A robot's column turns slightly more than a full circle, and this part must end its travel in both directions. It swings on a fixed horizontal 20 mm pin, in a gap about 30 mm wide at the pin. Measured from the pin's axis, two buffers lie 140 mm to either side; each is 80 mm wide along the swing, with its top 36 mm above the axis. A steel finger on the column, 32 mm wide and 40 mm deep, passes over the pin with its tip 272.5 mm above the axis. It must be halted when its leading face is 51 mm past the pin, on either side, and must be free to push the part across on its way back. The column's underside leaves 303 mm above the axis. In a crash the finger pushes with 25 kN and the buffer with 52 kN. Coolant and chips fall on it. 1,500 are needed a year.

One part has to serve both ends of travel, so I make it a symmetrical rocker: an upright arm with a head, and a wing to each side. It tips 15.4° either way. The wings' undersides are cut at that angle, so each lands flat and covers the buffer's full 80 mm.

The arm is 300 mm long, which gives about 25 mm of overlap with the finger when the rocker lies over. The head is 60 mm wide and undercut, so the finger pushes it squarely and is not lifted.

The outline is flat, so it is cut from 20 mm plate, and only the pivot is drilled. The 20.5 mm bore swings freely on the pin, and the gap leaves room for a washer on each side. I estimate 265 MPa at most, still to be tested. Mild steel S235 would yield there; C45 yields at about 305 MPa. Radii of 20 and 30 mm ease the inner corners. It is painted.

CAD program (FreeCAD, mm):

```python
"""Trailing stop, drawn lying flat: the pin's axis is Z, and up is +X. The head is undercut, so that the dog, the column's finger, pushes it squarely and is not lifted; each wing lands flat on its buffer."""

import math
import FreeCAD as App
import Part
from FreeCAD import Vector


def lean(height, angle):
    return height * math.tan(math.radians(angle))


RANGE = {"A1": (-185, 185)}
OVERRUN = 2
A1_BUFFER = (80, 64, 114)
FOOT_THICK = 22
DOG_ANGLE = 180
DOG_FINGER = (32, 40, 58)
PAWL_X, PAWL_THICK, PAWL_ARM, PAWL_HEAD, PAWL_WING, PAWL_PIVOT, PAWL_PIN = 263, 20, 300, 60, 140, 100, (20, 70)
PAWL_RISE = FOOT_THICK + A1_BUFFER[2] - PAWL_PIVOT
PAWL_PAST = RANGE["A1"][1] + OVERRUN - DOG_ANGLE
PAWL_OFFSET = lean(PAWL_X + PAWL_THICK, PAWL_PAST) + DOG_FINGER[0] / 2 / math.cos(math.radians(PAWL_PAST))
PAWL_SWING = math.degrees(math.asin(PAWL_OFFSET / math.hypot(PAWL_ARM, PAWL_HEAD / 2)) + math.atan2(PAWL_HEAD / 2, PAWL_ARM))
PAWL_BORE = Part.makeCylinder((PAWL_PIN[0] + 0.5) / 2, PAWL_THICK + 2, Vector(0, 0, -1))


def upright(shape):
    """The edges that run through the thickness of the pawl."""
    return [e for e in shape.Edges if abs(e.CenterOfMass.z - PAWL_THICK / 2) < 0.001]


root, tip = PAWL_WING - A1_BUFFER[0] / 2 - 12, PAWL_WING + A1_BUFFER[0] / 2
swing = App.Rotation(Vector(0, 0, 1), -PAWL_SWING)
wing = [swing.multVec(Vector(x, y, 0)) for x, y in ((PAWL_RISE + 22, tip), (PAWL_RISE, tip), (PAWL_RISE, root), (-46, 20))]
half = [Vector(PAWL_ARM, PAWL_HEAD / 2, 0), Vector(PAWL_ARM - 34, 18, 0), Vector(150, 40, 0), *wing]
plan = half + [Vector(v.x, -v.y, 0) for v in half[::-1]]
pawl = Part.Face(Part.makePolygon(plan + plan[:1])).extrude(Vector(0, 0, PAWL_THICK))
pawl = pawl.makeFillet(30, [e for e in upright(pawl) if 100 < e.CenterOfMass.x < PAWL_ARM - 1 and abs(e.CenterOfMass.y) < root])
pawl = pawl.makeFillet(20, [e for e in upright(pawl) if e.CenterOfMass.x < 100 and abs(e.CenterOfMass.y) < root])

result = pawl.cut(PAWL_BORE)
Part.show(result)
```
